A robot's forearm leaves its elbow joint at a right angle, and this part makes the turn while passing a cable bundle from the joint's centre into the forearm tube. Taking the joint face and its axis as datum, the joint has an 85.92 mm pilot 2.5 mm high, twelve M4 screws on 102 mm from 0° reaching 8 mm in, a 4 mm dowel at 15° and a 117 mm housing turning 0.5 mm above, whose zero notch meets one at 0° on this part's rim in mid-travel; the tube's axis lies 60 mm below that face toward 0°, and its end stands 80 mm from the joint axis, 88.9 mm outside, bored 83.6 mm for 29 mm, with a 5 mm cross hole 14 mm in, 165° counter-clockwise from the joint's side as seen from the tube. The elbow's peak is 204 N m, coolant may splash it, and the yearly need is 1,500.

A hollow bend whose section shrinks from 117 to 88.9 mm suits casting, so it is A356 from a gravity die with a core, machined at both ends and painted. The wall is 4.5 mm over most of the bend and thickens toward the tube.

At the joint, a 14 mm flange surrounds an 83 mm opening. The M4 holes are drilled 11.9 mm deep and so stay blind.

The tube slips over a spigot 83.4 mm across and 28 mm long, which leaves 0.1 mm all round for adhesive. With a 72 mm bore the spigot's section modulus is 25 cm³, and 204 N m stresses it to about 8 MPa. The bond sees 204,000/(π × 41.7² × 28) = 1.3 MPa. A pressed cross pin sets the angle and secures the bond.

The part in CadQuery (millimetres):

```python
"""Forearm bend."""

from math import cos, radians, sin
import cadquery as cq

WRIST_OFFSET = 159
LEAD = 0.5  # lead-in chamfer
EDGE = 0.4  # break on the machined edges of castings that a hand meets
PILOT_DEPTH = 3
MARK_D, MARK_LENGTH = 1.587, 3  # zero notches at the seams

# joints: from the axis to the port's face, and from the seam to the port's axis
LARGE_PORT_X, LARGE_PORT_Z = 88, 100
ELBOW_PORT_Z = 83
WRIST_PORT_X, WRIST_PORT_Z = 55, 59

ELBOW_D = 117  # housing: barrel
ELBOW_R = ELBOW_D / 2
ELBOW_PILOT = 86
ELBOW_M, ELBOW_PITCH = 4, 0.7  # structural screws
ELBOW_COUNT, ELBOW_CIRCLE = 12, 102
TAP_DEPTH = 2 * ELBOW_M + 2.5  # takes the longest screw and the tap's lead
DOWEL_ANGLE = 180 / ELBOW_COUNT

TUBE_D = 88.9
BEND_REACH, BEND_WALL, BEND_FLANGE = 80, 4.5, 14
BEND_DROP = LARGE_PORT_X + LARGE_PORT_Z - ELBOW_PORT_Z - (WRIST_OFFSET - WRIST_PORT_X - WRIST_PORT_Z)
TUBE_SEAT, TUBE_SEAT_DEPTH = 83.6, 29  # bored in both ends; it cleans up the widest stock tube
SPIGOT_D, SPIGOT_BORE, SPIGOT_LENGTH = TUBE_SEAT - 0.2, 72, TUBE_SEAT_DEPTH - 1  # bonded
TUBE_PIN = 5
TUBE_PIN_ANGLE = 165


def polar(r, angle):
    return r * cos(radians(angle)), r * sin(radians(angle))


def bend_section(angle, inset=0):
    """A round section of the forearm's elbow, from the joint's face (0) to the tube's (90)."""
    c, n = polar(1, angle)
    inner = cq.Vector(BEND_REACH - (BEND_REACH - ELBOW_R) * c, 0, -(BEND_DROP - TUBE_D / 2) * n)
    outer = cq.Vector(BEND_REACH - (BEND_REACH + ELBOW_R) * c, 0, -(BEND_DROP + TUBE_D / 2) * n)
    across = inner - outer
    plane = cq.Plane((inner + outer) * 0.5, across, across.cross(cq.Vector(0, -1, 0)))
    return cq.Workplane(plane).circle(across.Length / 2 - inset)


def bend_room(prints=1):
    thick = (TUBE_D - SPIGOT_BORE) / 2
    sections = [bend_section(angle, BEND_WALL + (thick - BEND_WALL) * (angle / 90) ** 6) for angle in range(0, 91, 15)]
    flange = cq.Workplane("XY", origin=(0, 0, -BEND_FLANGE))
    return (
        cq.Workplane(obj=cq.Solid.makeLoft([section.val() for section in sections]))
        .cut(flange.circle(BEND_REACH).extrude(BEND_FLANGE + 1))
        .union(cq.Workplane("XY", origin=(0, 0, -BEND_FLANGE)).circle((ELBOW_PILOT - 3) / 2).extrude(BEND_FLANGE + prints))
        .union(bend_section(90, thick).extrude(SPIGOT_LENGTH + prints))
    )


def bend_blank():
    spigot = cq.Workplane("YZ", origin=(BEND_REACH, 0, -BEND_DROP)).circle(SPIGOT_D / 2).extrude(SPIGOT_LENGTH)
    sections = [bend_section(angle).val() for angle in range(0, 91, 15)]
    return cq.Workplane(obj=cq.Solid.makeLoft(sections)).union(spigot)


def output_screws(d, depth):
    return cq.Workplane("XY").polarArray(ELBOW_CIRCLE / 2, 0, 360, ELBOW_COUNT).circle(d / 2).extrude(-depth)


def top_hole(spot, d, depth):
    return cq.Workplane("XY").center(*spot).circle(d / 2).extrude(-depth)


bend = bend_blank().faces(">X").edges().chamfer(1).cut(bend_room())

# the seat for the joint's pilot, with its lead-in
pilot_recess = (
    cq.Workplane("XZ")
    .polyline([(0, 0), (ELBOW_PILOT / 2 + LEAD, 0), (ELBOW_PILOT / 2, -LEAD), (ELBOW_PILOT / 2, -PILOT_DEPTH), (0, -PILOT_DEPTH)])
    .close()
    .revolve(360, (0, 0), (0, 1))
)
# chamfers the rim of the round end face
break_edge = (
    cq.Workplane("XZ")
    .polyline([(ELBOW_R + 1, -EDGE - 1), (ELBOW_R + 1, 1), (ELBOW_R - EDGE - 1, 1)])
    .close()
    .revolve(360, (0, 0), (0, 1))
)
bend = bend.cut(pilot_recess).cut(break_edge)

# output screws
bend = bend.cut(output_screws(ELBOW_M, TAP_DEPTH))
bend = bend.cut(output_screws(round(ELBOW_M - ELBOW_PITCH, 1), TAP_DEPTH + 2 * ELBOW_PITCH))

# dowel seat
dowel_spot = polar(ELBOW_CIRCLE / 2, DOWEL_ANGLE)
dowel_d, dowel_depth = ELBOW_M - 0.02, ELBOW_M + 2
bend = bend.cut(top_hole(dowel_spot, dowel_d, dowel_depth))
bend = bend.cut(top_hole(dowel_spot, round(dowel_d - 0.2, 1), dowel_depth + 0.6))

# zero mark
bend = bend.cut(top_hole((ELBOW_R, 0), MARK_D, MARK_LENGTH))

# cross pin
up, across = polar(1, TUBE_PIN_ANGLE)
pin_face = cq.Plane(
    (BEND_REACH + SPIGOT_LENGTH / 2, -across * SPIGOT_D / 2, -BEND_DROP + up * SPIGOT_D / 2),
    (1, 0, 0),
    (0, -across, up),
)
bend = bend.cut(cq.Workplane(pin_face).circle((TUBE_PIN - 0.02) / 2).extrude(-6.5))

result = bend
```
